Two of these plates, one each side of the front wheel, make the sliding fork that tensions a mower's rubber track. y runs rearward, z is from the wheel axes.

- Front wheel: 136 mm diameter, axle at y 77, held by an M12 bolt through each plate.
- At y 262, z 0 a fixed M12 bolt passes through each plate and clamps it.
- The fork must move 8 mm forward and 22 mm back from this position.
- A 10 mm bridge plate, 60 mm high, is welded between the pair at y 160 to 170; the tension rod pushes it forward.
- The fork slides on fixed bars whose tops are at z −30.5, from y 213 to 433. Above it the beam's back is at z 38. The next wheel, also 136 mm in diameter, turns at y 480.
- Load: 2,350 N upward on the wheel, shared by two plates.
- Wet grit. 800 a year.

With the wheel pushed up, the plate bends over the clamp bolt while its tail presses on the bars. So it needs height at the bolt and some length behind it.

I make it 60 mm high, which rests on the bars with 0.5 mm of play, and run it back to y 335. Drawn fully back it ends at y 357, still 55 mm short of the next wheel.

The weakest section is at the slot. With the fork fully forward each plate carries 2,350 / 2 × 193 mm = 227 N m. A 6 mm plate with a 13.5 mm slot has a section modulus of 3,560 mm³, so 64 MPa. S355 leaves a wide margin for kerbs.

The slot's centres run from y 240 to 270, exactly the 30 mm of travel. The wheel gets a plain 13.5 mm hole. Laser cutting makes outline, hole and slot in one pass, with 8 mm corners that slide past mud.

The model, in CadQuery:

```python
"""Fork plate. The front wheel, the idler, is bolted in its front end; the fixed bolt at ROLLER_Y passes through its slot, and clamps it."""

import cadquery as cq

CLEAR = {3: 3.4, 4: 4.5, 5: 5.5, 6: 6.6, 8: 9, 10: 11, 12: 13.5, 16: 17.5}  # ISO 273 clearance holes
IDLER_Y = 77
ROLLER_Y = 262
AXLE_THREAD = 12
FORK_T = 6
FORK_H = 60
FORK_Y = (47, 335)
FORK_TRAVEL = (8, 22)  # forward to tighten the track, and back to take it off


result = (
    cq.Workplane("YZ")
    .moveTo(sum(FORK_Y) / 2, 0)
    .rect(FORK_Y[1] - FORK_Y[0], FORK_H)
    .extrude(FORK_T)
    .edges("|X")
    .fillet(8)
    .moveTo(IDLER_Y, 0)
    .circle(CLEAR[AXLE_THREAD] / 2)
    .moveTo(ROLLER_Y + (FORK_TRAVEL[0] - FORK_TRAVEL[1]) / 2, 0)
    .slot2D(sum(FORK_TRAVEL) + CLEAR[AXLE_THREAD], CLEAR[AXLE_THREAD])
    .cutBlind(FORK_T)
)
```
